An eccentric adjuster sits in a blind hole in a cover and must neither fall out nor turn by itself once set. Design the small keeper that does this, 1,000 a year. Take the keeper's own M3 screw as the datum, on the cover's flat outer face. The adjuster's axis lies 8.19 to the right of it and 2.87 up, seen from inside the cover. There, a 5.96 mm shoulder stands 0.05 proud of the face; above it come a neck, 4 in diameter and 1.6 high, and then a head of 8.4 that is off-centre by 0.9. The adjuster is already in its hole when the keeper goes on, and the keeper has to come in from below. Loosening the one screw must free the adjuster for turning while it stays captive.

The 1.6 mm neck leaves room for 1.5 mm sheet, so the keeper is a flat strap, laser-cut with no bends. Phosphor bronze is springy enough to be drawn down onto the shoulder, which stands 0.05 mm proud, and press the adjuster into its hole.

The strap is 6.5 mm wide with round ends and a 3.4 mm hole for the screw. Its notch is 4.4 mm across, 0.2 mm clear of the neck all round. Because the neck's centre lies close to the strap's upper edge, the notch is open there by more than the neck's 4 mm, and the strap slides on from below.

The notch is smaller than both the 5.96 mm shoulder and the 8.4 mm head. One screw therefore clamps the adjuster when tight. When it is only slackened, the adjuster turns but stays captive, as long as the strap is not swung down.

CAD program (build123d, mm):

```python
"""Tension tab. A strap round its screw; the notch in its toe lies round the cam's neck.

The origin is on the screw's axis and Z points into the cover: the face at z = 0 lies on the cam's shoulder, and the strap's thickness runs from there to -Z, away from the cover.
"""

import math
from build123d import *

CLEAR = {2.5: 2.9, 3: 3.4, 4: 4.5, 6: 6.6}
MOTOR_Y = 30


def polar(r, angle):
    return r * math.cos(math.radians(angle)), r * math.sin(math.radians(angle))


MOTOR_AT = (0, MOTOR_Y)
FRAME = 56
FRONT_BEVEL = 4.5
MOTOR_WAY = 45
CAM_ASIDE = 2
CAM_D = 8.4
CAM_NECK_D = 4
CAM_BACK = (FRAME - FRONT_BEVEL) / math.sqrt(2) + CAM_D / 2
CAM_AT = tuple(round(sum(steps), 2) for steps in zip(MOTOR_AT, polar(-CAM_BACK, MOTOR_WAY), polar(CAM_ASIDE, MOTOR_WAY - 90)))
TAB_T = 1.5
TAB_W = 6.5
TAB_SCREW_AT = (-35.5, -3)
TAB_REACH = CAM_AT[0] - TAB_SCREW_AT[0]

with BuildPart() as p:
    with BuildSketch():
        with Locations((TAB_REACH / 2, 0)):
            SlotCenterToCenter(TAB_REACH, TAB_W)
        with Locations((TAB_REACH, CAM_AT[1] - TAB_SCREW_AT[1])):
            Circle(CAM_NECK_D / 2 + 0.2, mode=Mode.SUBTRACT)
        Circle(CLEAR[3] / 2, mode=Mode.SUBTRACT)
    extrude(amount=-TAB_T)

result = p.part
```
